Where a flat three-core lead leaves a servo's case, something soft must guard it against sharp bends and a 10 N tug. The lead is 3.9 mm wide and 1.3 mm thick. The case wall is 1.2 mm thick, with an opening 5.8 mm wide and 3.0 mm high. The opening is split along its upper edge, so the wall closes onto the part from above and below when the case is screwed shut. Just inside the wall two fixed ribs stand 7.1 to 7.2 mm apart, one on each side of the lead, and can hold the part until then. A circuit board begins 3.3 mm in from the wall's outer face. Workers thread the lead through by hand, 300,000 times a year.

The part has to bend with the lead and be squeezed by the case, so it is moulded in TPE.

Two flanges, each 1 mm thick, stand either side of a 1.3 mm groove that takes the wall. They stop the boot from being pulled out or pushed in. The neck between them measures 6.1 x 3.3 mm, 0.3 mm more than the opening each way, so closing the case presses it onto the lead. Whether that grip holds 10 N is to be tested.

The inner flange is 7.4 mm wide and wedges between the ribs with 0.2 to 0.3 mm of squeeze. The boot then stays put while the case is still open. It ends 2.3 mm in from the wall's outer face, clear of the board.

Outside, a 4 mm nose tapers from 6.8 x 3.5 to 5.3 x 2.7 mm, so it gets softer toward the tip and spreads the bend. The way through opens into a short funnel at the tip for threading, and narrows to the lead's own size at the inner end.

The model, in build123d:

```python
"""Cable boot. X = 0 is the outside of the case wall."""

import math
from build123d import *

EDGE_R, SMALL_R = 0.4, 0.2
DRAFT = 0.5
LEAD_IN = 0.3
CORE_D = 1.3
BOOT_FLANGE_W, BOOT_FLANGE_H, BOOT_FLANGE_T = 7.4, 4.0, 1.0
BOOT_ROOT_W, BOOT_ROOT_H, BOOT_TIP_W, BOOT_TIP_H, BOOT_NOSE_L = 6.8, 3.5, 5.3, 2.7, 4.0
BOOT_GAP_W = 5.8
BOOT_GAP_H = 3.0
BOOT_GROOVE = 1.3
BOOT_SQUEEZE = 0.3  # the case shuts on the neck, and the neck on the lead
BOOT_INNER_H = 4.8
FUNNEL_L, FUNNEL_ANGLE = 1.2, 20
BOOT_BACK, BOOT_TIP = -BOOT_GROOVE - BOOT_FLANGE_T, BOOT_FLANGE_T + BOOT_NOSE_L


def lean(height, degrees):
    """How far a drafted wall moves in over its height."""
    return height * math.tan(math.radians(degrees))


def boot_way():
    """The way for the three cores through the boot: a funnel at the tip, from which it narrows to the ribbon's size."""
    growth = 2 * lean(BOOT_TIP - BOOT_BACK, DRAFT)
    with BuildPart(mode=Mode.PRIVATE) as hole:
        for flare, depth, angle in ((0, BOOT_TIP - BOOT_BACK, DRAFT), (2 * LEAD_IN, FUNNEL_L, FUNNEL_ANGLE)):
            with BuildSketch(Plane.YZ.reverse().offset(-BOOT_TIP)):
                SlotOverall(3 * CORE_D + growth + flare, CORE_D + growth + flare)
            extrude(amount=depth, taper=angle)
    return hole.part


with BuildPart() as boot:
    # two flanges, whose broken edges lead the wall into the groove
    with BuildSketch(Plane.YZ):
        RectangleRounded(BOOT_FLANGE_W, BOOT_FLANGE_H, EDGE_R)
    extrude(amount=BOOT_FLANGE_T)
    fillet(boot.faces().filter_by(Axis.X).edges(), SMALL_R)
    with BuildSketch(Plane.YZ.offset(BOOT_BACK)):
        RectangleRounded(BOOT_FLANGE_W, BOOT_INNER_H, EDGE_R)
    extrude(amount=BOOT_FLANGE_T)
    chamfer(boot.faces().filter_by(Axis.X).sort_by(Axis.X)[1].edges(), LEAD_IN)
    # neck and nose
    with BuildSketch(Plane.YZ):
        RectangleRounded(BOOT_GAP_W + BOOT_SQUEEZE, BOOT_GAP_H + BOOT_SQUEEZE, SMALL_R)
    extrude(amount=-BOOT_GROOVE)
    with BuildSketch(Plane.YZ.offset(BOOT_FLANGE_T)):
        RectangleRounded(BOOT_ROOT_W, BOOT_ROOT_H, EDGE_R)
    with BuildSketch(Plane.YZ.offset(BOOT_TIP)):
        RectangleRounded(BOOT_TIP_W, BOOT_TIP_H, EDGE_R)
    loft(ruled=True)
    add(boot_way(), mode=Mode.SUBTRACT)

result = boot.part
```
